This is the lower part of a 50 Hz transformer core. It carries the flux through the coil and back round both sides. The datum is the centre of the joint with the upper yoke; x runs across the width.

- The coil's bobbin slides on from above. Its bore is 40.5 × 65.5 mm at the waist, it is 59.6 mm long, and its flanges reach x = ±39.6.
- The upper yoke is 120 mm wide and 65 mm deep. It closes on the top faces and is welded along both outer sides. The weld may not stand proud of the sides.
- A sheet-steel foot is welded to the bottom corners, with ears reaching x = ±61.
- Peak flux in the centre is 3.44 mWb.
- Loss in this part is at most 14 W.
- The finished core is dipped in varnish and runs hot in cabinet air.
- 20,000 are needed a year.

The bore leaves room for a 40 × 65 mm centre leg with 0.25 mm of play a side. At 95% fill this is 24.7 cm², so 3.44 mWb gives 1.39 T. Each outer leg and the yoke carry half the flux and are 20 mm wide. The windows are 20 × 60 mm, which clears the bobbin's length by 0.4 mm.

Solid steel would heat up from eddy currents, so the stack is made of 0.5 mm leaves of M400-50A, blanked and interlocked in one die. The part weighs 3.4 kg. At 4 W/kg for 1.5 T, scaled to 1.39 T, it loses about 12 W.

At the top of each outer side the outline has a groove 1 mm deep, with a lip standing in it. The lip is melted into the seam and ends 0.2 mm inside the core's side. The two 6.1 mm holes in the lower corners stay empty.

CAD program (FreeCAD, mm):

```python
"""E stack. The origin is the middle of the centre leg, 30 mm below the joint with the upper yoke; Z points up."""

import FreeCAD as App
import Part
from FreeCAD import Vector

CORE_W, STACK = 120, 65
LEG, TONGUE, WINDOW_H = CORE_W / 6, CORE_W / 3, CORE_W / 2
CORE_H = WINDOW_H + 2 * LEG
FACE = STACK / 2
CORE_HOLE = 6.1
HOLE_X, HOLE_Z = (CORE_W - LEG) / 2, (CORE_H - LEG) / 2
SEAM_R, SEAM_DEPTH, BEAD_R = 7, 1, 4  # an even bead, without its end crater


def rod(radius, x, z):
    """Cylinder through the whole stack, along Y."""
    return Part.makeCylinder(radius, STACK, Vector(x, -FACE, z), Vector(0, 1, 0))


# 0.5 leaves with interlocks, drawn as one solid
core = Part.makeBox(CORE_W, STACK, (CORE_H + WINDOW_H) / 2,
                    Vector(-CORE_W / 2, -FACE, -CORE_H / 2))

cuts = []
for side in (-1, 1):
    # a shallow groove at each side holds the lip that is melted into the seam
    groove = rod(SEAM_R, side * (CORE_W / 2 + SEAM_R - SEAM_DEPTH), WINDOW_H / 2)
    bead = rod(BEAD_R, side * (CORE_W / 2 - BEAD_R - 0.2), WINDOW_H / 2)
    cuts.append(groove.cut(bead))

    window_x = side * (TONGUE + LEG) / 2
    cuts.append(Part.makeBox(LEG, STACK, WINDOW_H,
                             Vector(window_x - LEG / 2, -FACE, -WINDOW_H / 2)))

    cuts.append(rod(CORE_HOLE / 2, side * HOLE_X, -HOLE_Z))

for tool in cuts:
    core = core.cut(tool)

result = core.removeSplitter()
Part.show(result)
```
